A ribbon of four 0.6 mm wires, 2.4 wide, comes forward under a gripper's sliding carriage and must turn up into the finger. Its plugs are already on. Set x from the rail's centre, y outward from the pad's face and z from the carriage's top. The ribbon runs at z -7.7 and must bend no tighter than R2. The carriage's underside is at z -6.5; its front is at y 6.3, with screw heads out to y 5.8 and x 5.2. A jaw plate, 3 thick, starts at y 6.1 and offers an M2 thread at (7.05, 8.6). The finger's foot lies above z 0, open from x -4.5 to 9 and from y 3.5 to 10, and also 5 across round that thread, up to z 6.1. Below, the guide must travel 49 mm in a channel from x 4.7 to 9.3, over a crank at z -10. One per gripper, 300 a year, in dry and dusty rooms.

Plugs on both ends rule out a closed eye, so the ribbon goes in sideways. A slit 0.7 wide follows its path, down in front of the carriage and round an R2 bend, and is open toward the rail. It is 2.6 deep for the 2.4 ribbon, and a 0.9 web closes the outer side.

The clip is 3.5 wide, from x 5.3 to 8.8. That passes the carriage's screw heads by 0.1 and leaves at least 0.5 on each side in the channel. Past the bend, a 1.1 shelf carries the ribbon back to y 16 and keeps it off the crank, which turns 0.85 below. The front wall ends 0.5 under the finger.

An eye 4.4 across and 1.1 thick lies on the jaw plate for the M2 screw. PA12 printed from powder gives the thin walls and the curved slit in one piece without a mould.

CAD program (CadQuery, mm):

```python
"""Cable clip. It hangs in front of the carriage. The finger cable is laid sideways into its slit, and lies on its shelf clear of the crank."""

import cadquery as cq

RUN_GAP = 0.5  # between pieces that pass each other
CLEAR = {2: 2.4, 2.5: 2.9, 3: 3.4}  # clearance holes
PLATE_T = 3
PLATE_FRONT = 6.1
CLIP_X, CLIP_T, CLIP_SLIT, CLIP_WEB, CLIP_BEND = (5.3, 8.8), 1.1, 0.7, 0.9, 2  # leads the finger cable back under the carriage
CLIP_DROP, CLIP_SHELF, CLIP_SCREW_Y, CLIP_EYE_D = 7.7, 16, 8.6, 4.4
CLIP_SCREW, SLIT_Y = (sum(CLIP_X) / 2, CLIP_SCREW_Y), PLATE_FRONT - CLIP_T - CLIP_SLIT / 2

front, top, shelf = SLIT_Y - CLIP_SLIT / 2 - CLIP_T, PLATE_T + CLIP_T, -CLIP_DROP - CLIP_SLIT / 2
side = cq.Workplane("YZ", origin=(CLIP_X[0], 0, 0))
clip = (
    side.polyline([
        (front, -RUN_GAP), (front, shelf - CLIP_T), (CLIP_SHELF, shelf - CLIP_T), (CLIP_SHELF, shelf), (PLATE_FRONT, shelf), (PLATE_FRONT, PLATE_T),
        (CLIP_SCREW_Y, PLATE_T), (CLIP_SCREW_Y, top), (PLATE_FRONT - CLIP_T, top), (PLATE_FRONT - CLIP_T, -RUN_GAP),
    ])
    .close()
    .extrude(CLIP_X[1] - CLIP_X[0])
    .edges("|X").edges("<Z").edges("<Y")
    .fillet(CLIP_BEND + CLIP_SLIT / 2 + CLIP_T)
)

# the slit runs down the front, round the bend and back along the shelf
outer, inner = CLIP_BEND + CLIP_SLIT / 2, CLIP_BEND - CLIP_SLIT / 2
slit = (
    side.moveTo(SLIT_Y - CLIP_SLIT / 2, 0)
    .lineTo(SLIT_Y - CLIP_SLIT / 2, CLIP_BEND - CLIP_DROP)
    .tangentArcPoint((outer, -outer), relative=True)
    .lineTo(CLIP_SHELF, shelf)
    .lineTo(CLIP_SHELF, shelf + CLIP_SLIT)
    .lineTo(SLIT_Y + CLIP_BEND, shelf + CLIP_SLIT)
    .tangentArcPoint((-inner, inner), relative=True)
    .lineTo(SLIT_Y + CLIP_SLIT / 2, 0)
    .close()
    .extrude(CLIP_X[1] - CLIP_X[0] - CLIP_WEB)
)
clip = clip.cut(slit)

eye = cq.Workplane("XY", origin=(*CLIP_SCREW, PLATE_T))
clip = clip.union(eye.circle(CLIP_EYE_D / 2).extrude(CLIP_T))
clip = clip.cut(eye.circle(CLEAR[2] / 2).extrude(CLIP_T))

result = clip
```
